A sliding pin locks the height of a gym seat. Distances are from the face of the seat post, outward. The post's wall is 3 mm thick with 14 mm holes. A fixed guide of mild steel, with a reamed 12 mm bore, runs from 2 to 12 mm. A rocker draws the pin by a 4 mm spring pin across its tail, which lies at 17 mm when locked and moves out by 8.6 mm; the rocker has 6 mm of room beyond it. Locked, the pin carries a sitter's 1,500 N across its axis. Released, it must be clear of the post. It slides dry, many times a day, and 300 are made a year.

Length is the main question. From the cross hole the pin runs 23.5 inward, so it enters the post by 6.5 when locked. Drawn back 8.6, its nose is 2.1 clear of the post, level with the end of the guide. Behind the cross hole 5 of tail is left, so the pin is 28.5 long.

It is ground to 11.9 for 0.1 of play in the guide. A 1.5 chamfer on the nose helps it find the next hole, and the full diameter still spans the post's 3 mm wall.

Shear is only 1,500 / 111 = 13.5 MPa. The edge of the guide sees more: 12.5 from the direct load and 64 from tilting, together 76 MPa. The pin is therefore C45, turned, cross-drilled 4, hardened to 45 HRC and ground, so that wear falls on the softer guide. Blackening finishes it.

CAD program (FreeCAD, mm):

```python
"""Latch pin. The origin is the centre of the cross hole, 17 outside the post's face when locked; +Z points inward, to the nose."""

import FreeCAD as App
import Part
from FreeCAD import Vector

PIN = 12
PIN_PLAY = 0.1
PIN_IN = 23.5
PIN_TAIL = 5
PIN_NOSE = 1.5
CROSS_PIN = 4

cross_hole = Part.makeCylinder(CROSS_PIN / 2, 2 * PIN, Vector(0, -PIN, 0), Vector(0, 1, 0))

pin = Part.makeCylinder((PIN - PIN_PLAY) / 2, PIN_TAIL + PIN_IN, Vector(0, 0, -PIN_TAIL))
nose_edges = [e for e in pin.Edges if e.BoundBox.ZMin > 0]

result = pin.makeChamfer(PIN_NOSE, nose_edges).cut(cross_hole)
Part.show(result)
```
